Three acetal pinions in a pool robot each turn at 100 rpm in an open, flooded bearing, and this is that bearing. The journal is 16 mm across at the gear and narrows by 0.6 degrees a side. The seat is 20.6 mm at its mouth, narrows the same way and is at least 20.7 mm deep. It has one key slot, 3 mm wide, which runs 3 mm in from the mouth and cuts right through the seat's 2.5 mm wall. The gear's back face runs 2.5 mm outside the seat's mouth, and the teeth's middle is up to 7.4 mm outside it. At a stall the teeth push sideways with 129 N. There is grit, chlorine and no grease. It must be replaceable by hand, with no fastener of its own, at 180,000 a year.

Water is the only lubricant here, and a plastic that swells would grip the journal. HDPE takes up almost none and slides well on acetal. I mould it as a flanged sleeve with a wall of about 2 mm. Its bore and outside follow the tapers of journal and seat, with 0.15 mm of clearance all along both.

The teeth hang outside the seat, so length matters. The sleeve runs 18 mm into the seat and the flange adds 2 mm. The mean pressure is 129 / (16 × 20) = 0.4 MPa, but the overhang raises it to about 2.3 MPa at the mouth, which is still modest at 84 mm/s.

The 2 mm flange leaves 0.5 mm to the gear, which keeps the bush in without a fastener. A 2.8 mm key under the flange stops it from turning with the journal.

The part in FreeCAD (millimetres):

```python
"""Pinion bush. Keyed in its seat, and kept there by its pinion. z runs outward from the robot's middle plane; the seat's mouth is at z = 169.2."""

import FreeCAD as App
import Part
from FreeCAD import Vector
from math import radians, tan

DRAFT = 0.6
SLIP = 0.2  # play of moulded fits
TRACK_IN = 159
GEAR_FROM = 12.7
JOURNAL_D, BUSH_D, BUSH_SEAT, BUSH_LONG, BUSH_KEY = 16, 20.6, 169.2, 18, 3


def lean(height, draft=DRAFT):
    return abs(height) * tan(radians(draft))


def section(corners):
    """A half section (radius, height) to revolve about z."""
    points = [Vector(r, 0, z) for r, z in corners]
    return Part.Face(Part.makePolygon(points + points[:1]))


def block(x0, x1, y0, y1, start, depth):
    """The rectangle at start, drawn down by depth and narrowing on its way by the draft."""
    d = lean(depth)
    solid = Part.makeWedge(x0, 0, y0, y0 + d, x0 + d, x1, depth, y1, y1 - d, x1 - d)
    solid.rotate(Vector(0, 0, 0), Vector(1, 0, 0), -90)  # the wedge narrows along y: turn that to -z
    solid.translate(Vector(0, 0, start))
    return solid


GEAR_BACK = TRACK_IN + GEAR_FROM

a, b, top, key = BUSH_SEAT - BUSH_LONG, BUSH_SEAT, BUSH_SEAT + 2, (BUSH_KEY - SLIP) / 2
bore, out = (lambda z: JOURNAL_D / 2 + 0.15 - lean(GEAR_BACK - z)), (lambda z: BUSH_D / 2 - 0.15 - lean(b - z))

bush = section([
    (bore(a), a), (out(a) - 0.5, a), (out(a + 0.8), a + 0.8), (out(b), b),
    (12.5, b), (12.5, top), (bore(top) + 0.5, top), (bore(top - 0.5), top - 0.5),
]).revolve(Vector(0, 0, 0), Vector(0, 0, 1), 360)
bush = bush.fuse(block(BUSH_D / 2 - 1, 12.2, -key, key, b, 2 * key)).removeSplitter()

result = bush
Part.show(result)
```
